We need 200 a year of the sleeve that guides the shaft of a vacuum-chamber lift. It holds two bought linear bearings, 20 × 32 × 42 mm, for a 19.96 mm shaft that may lean 1 mm per metre at most.

Heights are from the seat floor in the mount. Below the floor is a 40 mm bore, 17 deep; above it a pocket 55 wide and 9 deep. The floor has four M3 threads on a 47 circle and, midway between them, four 3.4 mm air holes that must stay open. From 43 to 92 a bellows ring with a 38.2 mm bore slides on the sleeve's outside.

The shaft carries a hub that comes down to 97 and a collar that comes up to −87. If the drive lets go, the collar strikes the sleeve and pushes it up with 230 N. The air is clean and dry.

Lean is bearing play divided by span, so the sleeve uses nearly all the height: 86 mm below the seat and 94 above, 1 and 3 mm short of the limits. The bearings then span 172 mm, and 0.04 mm of play gives 0.23 mm per metre.

It is turned from 6061 bar. The second end is held in a collet, so that both 32 mm seats run true. Each bearing stops on a shoulder at the 29 mm bore, and a circlip holds it. The 38 mm outside leaves the bellows ring 0.2 mm of play and a 3 mm wall over the bearings, 2.15 mm at the circlip grooves.

A 54 × 5 flange takes four M3 screws, about 58 N each while the collar pushes, and repeats the four air holes. Above it is a 41 mm step. It cannot enter the 40 mm bore, so the sleeve cannot be fitted upside down.

The model, in FreeCAD:

```python
"""Guide sleeve."""

from math import cos, radians, sin
import FreeCAD as App
import Part
from FreeCAD import Vector

edge = 0.5  # chamfer on turned edges and seats
slip = 0.03  # comes off a spigot's diameter
clearance = {3: 3.4, 4: 4.5, 5: 5.5, 6: 6.6}
breather_d, breather_angles = 3.4, (45, 135, 225, 315)  # the bellows breathes through sleeve flange and mount
sleeve_d, sleeve_seat_d, sleeve_seat_l, sleeve_bore = 38, 40, 17, 29
sleeve_below, sleeve_above = 86, 94
sleeve_step_d, sleeve_step_l = 41, 12  # larger than the seat: the sleeve goes in one way only
sleeve_flange_d = 54
sleeve_flange_t = 5
sleeve_pcd = 47
guide_d, guide_l, guide_inset = 32, 42, 4
circlip_groove_d = 33.7
circlip_groove_w = 1.3


def turned(outside, inside):
    """A turned piece: steps of (diameter, from, to) along Z, less the steps of its bore."""
    body, bore = [
        [Part.makeCylinder(d / 2, abs(end - start), Vector(0, 0, min(start, end))) for d, start, end in steps]
        for steps in (outside, inside)
    ]
    body = body[0].multiFuse(body[1:]).removeSplitter()
    bore = bore[0].multiFuse(bore[1:]).removeSplitter()
    return body.cut(bore).removeSplitter()


def rims(shape, *wanted):
    """The round edges about Z at these (diameter, height)."""
    return [
        e for e in shape.Edges if isinstance(e.Curve, Part.Circle)
        and any(abs(e.Curve.Radius - d / 2) < 1e-3 and (e.Curve.Center - Vector(0, 0, z)).Length < 1e-3 for d, z in wanted)
    ]


def polar(diameter, angle):
    return Vector(diameter / 2 * cos(radians(angle)), diameter / 2 * sin(radians(angle)), 0)


outside = [
    (sleeve_d, -sleeve_below, sleeve_above),
    (sleeve_seat_d - slip, -sleeve_seat_l, 0),
    (sleeve_flange_d, 0, sleeve_flange_t),
    (sleeve_step_d, sleeve_flange_t, sleeve_flange_t + sleeve_step_l),
]
inside = [(sleeve_bore, -sleeve_below, sleeve_above)]
for end, way in ((-sleeve_below, 1), (sleeve_above, -1)):
    inside += [
        (guide_d, end, end + way * (guide_inset + guide_l)),
        (circlip_groove_d, end + way * (guide_inset - circlip_groove_w), end + way * guide_inset),
    ]

sleeve = turned(outside, inside)
ends = [(d, z) for d in (sleeve_d, guide_d) for z in (-sleeve_below, sleeve_above)]
sleeve = sleeve.makeChamfer(edge, rims(sleeve, *ends, (sleeve_flange_d, 0), (sleeve_flange_d, sleeve_flange_t)))
sleeve = sleeve.makeChamfer(edge, rims(sleeve, (sleeve_seat_d - slip, -sleeve_seat_l)))

holes = [Part.makeCylinder(clearance[3] / 2, sleeve_flange_t, polar(sleeve_pcd, a)) for a in (0, 90, 180, 270)]
holes += [Part.makeCylinder(breather_d / 2, sleeve_flange_t, polar(sleeve_pcd, a)) for a in breather_angles]
sleeve = sleeve.cut(Part.makeCompound(holes))

result = sleeve
Part.show(result)
```
